- A soft guard between the wearer's knee and the outer hinge of a leg brace. It keeps clothing away from the hinge's front edge and from the bar below it.
- Heights are from the knee axis, and x runs backward from the middle of the 18 mm wide rail.
- The hinge's innermost point, a screw head 9.5 across at x = 7 on the axis, stands 8.4 inside the rail's middle plane. A tool must reach that screw from the leg's side.
- It is fixed to the back of a webbing band that crosses in front of the knee, from 34 to 70 below the axis. The band's back face is at x = -9, and its end lies 40 inside the rail.
- Up to 15 inside the rail's plane is free; beyond that is the leg.
- Moves with the lower leg while the knee bends to 120 degrees. 150 a year.

Felt 2 mm thick is soft against the leg, and holds a bend well enough to stand between knee and hinge on its own. It is cut flat and shaped over a form into an L with an inside corner of about 4.

The front leg of the L lies on the back of the band, where it is sewn. The side leg runs back 11.5 mm inside the rail's middle plane, which leaves about 2 mm to the screw's head.

The side's outline follows what has to be covered. Below the joint it reaches back to x = 29, past the whole width of the bar. From 19 below the axis upward it is cut back to x = 0 and carries on as a narrow strip to 28 above. The strip guards the hinge's front edge, and the cut-out leaves the pivot screw open to a key.

The part in build123d (millimetres):

```python
"""Knee flap. It lies between the knee and the outer hinge, and keeps clothes out of it.
The outer rail's middle plane is at y = -70, and the leg lies toward +y from it."""

from itertools import pairwise
from math import acos, asin, atan2, cos, dist, sin, tau
from build123d import *

PAD_X = -14.5
PAD_Y = (-42, 38)
PAD_T = 4
FLAP_Y, FLAP_T, FLAP_SIDE = -58.5, 2, [(-12, -70), (29, -70, 5), (29, -32, 10), (19, -19, 5), (0, -19, 6), (0, 28, 3), (-12, 28)]
STRAP_T = 1.5
Y = Vector(0, 1, 0)


def belt(wheels, shift=0.0, closed=False):
    """Straights and arcs round wheels (x, y, r), moved to the right by shift. r > 0 turns left, r < 0 right, 0 is a corner or an end."""
    wheels = [*wheels, wheels[0]] if closed else wheels
    ways = [atan2(b[1] - a[1], b[0] - a[0]) - asin((b[2] - a[2]) / dist(a[:2], b[:2])) for a, b in pairwise(wheels)]
    rim = lambda w, way: (w[0] + (w[2] + shift) * sin(way), w[1] - (w[2] + shift) * cos(way))
    edges = []
    for k, (a, b) in enumerate(pairwise(wheels)):
        edges.append(Edge.make_line(rim(a, ways[k]), rim(b, ways[k])))
        if b[2] and (closed or k + 1 < len(ways)):
            turn = (ways[(k + 1) % len(ways)] - ways[k]) % tau - tau * (b[2] < 0)
            edges.append(Edge.make_three_point_arc(*(rim(b, ways[k] + turn * f) for f in (0, 0.5, 1))))
    return edges


def filled(edges):
    face = Face(Wire(edges))
    return face if face.normal_at().Z > 0 else -face


def round_wheels(wheels, shift=0.0):
    return filled(belt(wheels, shift, closed=True))


def corner_wheel(before, point, after):
    """The wheel that rounds the corner (x, y, radius)."""
    if len(point) < 3:
        return *point, 0
    a, b = ((Vector(*p[:2]) - Vector(*point[:2])).normalized() for p in (before, after))
    centre = Vector(*point[:2]) + (a + b).normalized() * point[2] / sin(acos(a.dot(b)) / 2)
    return centre.X, centre.Y, point[2] * (1 if b.cross(a).Z > 0 else -1)


def outline(points, shift=0.0):
    """A face through corners (x, y) or (x, y, radius), counter-clockwise."""
    return round_wheels([corner_wheel(points[k - 1], p, points[(k + 1) % len(points)]) for k, p in enumerate(points)], shift)


def open_path(points):
    return [(*points[0], 0), *(corner_wheel(*points[k - 1:k + 2]) for k in range(1, len(points) - 1)), (*points[-1], 0)]


def band(path, thickness):
    """The edge view of a strip whose middle follows the path."""
    right, left = belt(path, thickness / 2), belt(path, -thickness / 2)
    return filled([*right, *left, Edge.make_line(right[0] @ 0, left[0] @ 0), Edge.make_line(right[-1] @ 1, left[-1] @ 1)])


def across(face, start, end, mode=Mode.ADD):
    """Extrudes a side view (x, z) from y = start to y = end."""
    return extrude(Plane.XZ.offset(-min(start, end)) * face, amount=abs(end - start), dir=Y, mode=mode)


PAD_BACK = PAD_X + PAD_T + STRAP_T / 2
FLAP_X = PAD_BACK + (STRAP_T + FLAP_T) / 2
FLAP_PATH = open_path([(FLAP_X, PAD_Y[0] + 8), (FLAP_X, FLAP_Y, 5), (FLAP_SIDE[1][0], FLAP_Y)])

with BuildPart() as flap:
    extrude(band(FLAP_PATH, FLAP_T), amount=100, both=True)
    across(outline(FLAP_SIDE), -70, 0, Mode.INTERSECT)

result = flap.part
```
